- Seals a cast cover on a cast housing that holds a toothed belt, and keeps welding dust out. There is no pressure and no oil bath.
- Both faces are milled flat. Their outline is an arc of 71 mm radius and one of 62 mm, 177 mm apart, joined by tangents.
- Datum: centre of the large arc, x away from the small one. Six M4 screws at x = −13, y = ±65; x = −98, y = ±60.5; x = −183, y = ±56.
- The housing's rim is 7 mm wide, with round bosses of 12 mm at the screws.
- The belt and pulleys inside must stay clear.
- It may reach 70 °C, and is renewed when the cover has been off.
- 600 a year.

Flat milled faces and plain dust need only a thin, cheap sheet that fills tool marks. Gasket card of 0.5 mm does that, and barely settles under the screws. One steel-rule die cuts outline, opening and holes in a stroke, so they always agree.

The outside follows the cover's edge exactly, so nothing shows or catches. The opening is a polygon with 4 mm corners. It leaves at least 6 mm of card round the ends, nearly the whole rim. Along the sides it stays further in, because the screws sit inside the rim there: each 4.5 mm hole keeps at least 3 mm of card on both sides and does not tear out when the gasket is handled.

The shape is symmetrical about its long axis, so the same gasket turns over to fit a left or a right cover.

The model, in CadQuery:

```python
"""Oval gasket, flat on z = 0. The brief's datum, the centre of the large arc, lies at x = 885, y = 0."""

import math
import cadquery as cq

WRIST_X = 885                          # x of the large arc's centre
CLEAR = {3: 3.4, 4: 4.5, 5: 5.5, 6: 6.6, 8: 9, 10: 11, 12: 13.5}


def corners(points, r):
    """The arcs (start, middle, end) that round the corners of a convex polygon."""
    arcs = []
    for a, p, b in zip(points[-1:] + points, points, points[1:] + points[:1]):
        a, p, b = cq.Vector(*a), cq.Vector(*p), cq.Vector(*b)
        back, on = (a - p).normalized(), (b - p).normalized()
        c = p + (back + on) * (r / on.cross(back).Length)
        run = (c - p).dot(on)
        arc = (p + back * run, c + (p - c).normalized() * r, p + on * run)
        arcs.append([(v.x, v.y) for v in arc])
    return arcs


def mirrored(spots):
    return [(u, side * v) for u, v in spots for side in (1, -1)]


OVAL = [(708, 0, 62), (WRIST_X, 0, 71)]
COVER_SPOTS = mirrored([(872, 65), (787, 60.5), (702, 56)])
GASKET = 0.5
WINDOW = [(652, 0), (668, -38), (694, -50), (860, -58), (908, -59), (938, -36),
          (950, 0), (938, 36), (908, 59), (860, 58), (694, 50), (668, 38)]

# Oval: two arcs joined by their common tangents
(x1, _, r1), (x2, _, r2) = OVAL
nx = (r1 - r2) / (x2 - x1)             # unit normal of the upper tangent
ny = math.sqrt(1 - nx**2)

oval = (
    cq.Workplane("XY")
    .moveTo(x1 + r1 * nx, r1 * ny)
    .threePointArc((x1 - r1, 0), (x1 + r1 * nx, -r1 * ny))
    .lineTo(x2 + r2 * nx, -r2 * ny)
    .threePointArc((x2 + r2, 0), (x2 + r2 * nx, r2 * ny))
    .close()
    .extrude(GASKET)
)

# Window with rounded corners
arcs = corners(WINDOW, 4)
window = cq.Workplane("XY").moveTo(*arcs[-1][2])
for start, middle, end in arcs:
    window = window.lineTo(*start).threePointArc(middle, end)
window = window.close().extrude(GASKET)

# Cover screw holes
holes = cq.Workplane("XY").pushPoints(COVER_SPOTS).circle(CLEAR[4] / 2).extrude(GASKET)

result = oval.cut(window).cut(holes)
```
